- Supports the rear of an engine and pump pack on two rubber mounts.
- Datum: on the mounts' top plane, below the shaft axis, at the rear face of the pump housing's flange. x sideways, y rearward, z up.
- Housing: shaft axis at z = 150. The flange is 232 mm in diameter, with M8 screws 104 mm from the axis at 45 degrees to the vertical; the two lower ones may hold this piece. Behind the flange the housing is 176 mm in diameter.
- Mounts: 40 mm in diameter, at x = ±115, y = 38, each with an M8 thread open upward.
- Load: two thirds of a 75 kg pack, 245 N on each mount. Take three times that for jolts.
- Engine vibration, oil mist, outdoor use.
- One a year.

A folded angle joins an upright flange to two level mounts with one bend and no weld. I cut it by laser from 5 mm S235 and fold it once.

With jolts, each mount pushes with 735 N at 38 mm from the flange. Together that is 56 N m. The weakest place is the upright at the height of its screws, where notch and holes leave 85 mm of width: 56,000 / (85 x 25 / 6) = 158 MPa, below the yield of 235 even in a jolt.

The base is 60 mm deep and 274 mm wide, so it covers both mounts. The upright rises to 92 mm, just enough to enclose the flange's two lower screws at z = 76.5. The housing would foul it there, so the top is notched to a 90 mm radius centred 0.3 mm above the shaft axis, 1.7 mm clear at the bottom. That leaves 9.7 mm of metal between notch and screw hole. All four holes are 9 mm, which lets the pack settle before it is tightened.

The model, in build123d:

```python
"""Bell foot."""

import math
from typing import NamedTuple
from build123d import *

UP = (0, 0, 1)
BACK = (0, 1, 0)
BOTH = (-1, 1)
CLEARANCE = {3: 3.4, 4: 4.5, 5: 5.5, 6: 6.6, 8: 9, 10: 11, 12: 13.5}


class Bore(NamedTuple):
    """A drilled hole. d is its finished size (a thread's core), depth its full-size length, sink its countersink."""
    at: tuple
    along: tuple
    d: float
    depth: float
    tap: float = 0
    pitch: float = 0
    thread: float = 0
    reamed: bool = False
    flat: bool = False
    sink: float = 0


class Bracket(NamedTuple):
    """A folded angle along X with its outer corner on the origin. The upright's corners are (x, z), from right to left; holes are (x, distance from the corner, d)."""
    t: float
    base: float
    upright: tuple
    base_holes: tuple
    upright_holes: tuple


def mirrored(*corners):
    """The right half of an outline, and its image."""
    return (*corners, *((-x, *rest) for x, *rest in reversed(corners) if x))


def polar(radius, degrees):
    return radius * math.cos(math.radians(degrees)), radius * math.sin(math.radians(degrees))


MOUNT_X = 115
FRONT_MOUNT_Y = 40
REAR_MOUNT_Y = 560
ENGINE_FOOT_Z = -80
PACK_MOUNTS = [(s * MOUNT_X, y) for y in (FRONT_MOUNT_Y, REAR_MOUNT_Y) for s in BOTH]
GEARBOX_END, OUTPUT_RISE, BELL_SCREWS = 510, 70, [polar(104, a) for a in (45, 135, 225, 315)]
BELL_D = 176
BELL_FLANGE = 12
BELL_FOOT_Y, BELL_AXIS = GEARBOX_END + BELL_FLANGE, OUTPUT_RISE - ENGINE_FOOT_Z  # the foot hangs on the flange's two lower screws, and is notched round the bell
BELL_FOOT = Bracket(5, REAR_MOUNT_Y - BELL_FOOT_Y + 22, mirrored((MOUNT_X + 22, 30), (92, 92, 8), (69, 92), (0, 23, BELL_D / 2 + 2)),
                    tuple((x, y - BELL_FOOT_Y, CLEARANCE[8]) for x, y in PACK_MOUNTS[2:]), tuple((x, BELL_AXIS + z, CLEARANCE[8]) for x, z in BELL_SCREWS if z < 0))


def drill(bores):
    """Sinks the holes into the part that is being built; a twist drill leaves its point."""
    for b in bores:
        steps = [(b.tap / 2, -1), (b.tap / 2, b.thread), (b.d / 2, b.thread)] if b.tap else [(b.d / 2, -1)]
        if b.sink:
            steps = [(b.sink / 2 + 1, -1), (b.d / 2, (b.sink - b.d) / 2)]
        tip = b.depth + (0 if b.flat else 0.3 * b.d)
        plane = Plane(origin=b.at, z_dir=b.along)
        with BuildSketch(Plane(origin=b.at, x_dir=plane.x_dir, z_dir=-plane.y_dir)) as half:
            Polygon((0, -1), *steps, (b.d / 2, b.depth), (0, tip), align=None)
        revolve(half.sketch, Axis(b.at, b.along), mode=Mode.SUBTRACT)


def outline(corners, plane=Plane.XY):
    """A polygon; a third number rounds that corner."""
    with BuildSketch(plane) as sketch:
        Polygon(*(c[:2] for c in corners), align=None)
        for x, y, radius in (c for c in corners if len(c) > 2 and c[2]):
            fillet(sketch.vertices().sort_by_distance((x, y, 0))[0], radius)
    return sketch.sketch


def angle(a, b, t, plane):
    """The section of a folded angle with its corner at the origin, a along x and b along y."""
    return outline(((0, 0, 2 * t), (a, 0), (a, t), (t, t, t), (t, b), (0, b)), plane)


bracket = BELL_FOOT

half, high = bracket.upright[0][0], max(corner[1] for corner in bracket.upright)
with BuildPart() as part:
    extrude(angle(bracket.base, high, bracket.t, Plane.YZ), half, both=True)
    extrude(outline(((-half, 0), (half, 0), *bracket.upright), Plane.XZ), bracket.base, both=True, mode=Mode.INTERSECT)
    drill([Bore((x, y, 0), UP, d, bracket.t + 1, flat=True) for x, y, d in bracket.base_holes])
    drill([Bore((x, 0, z), BACK, d, bracket.t + 1, flat=True) for x, z, d in bracket.upright_holes])

result = part.part
```
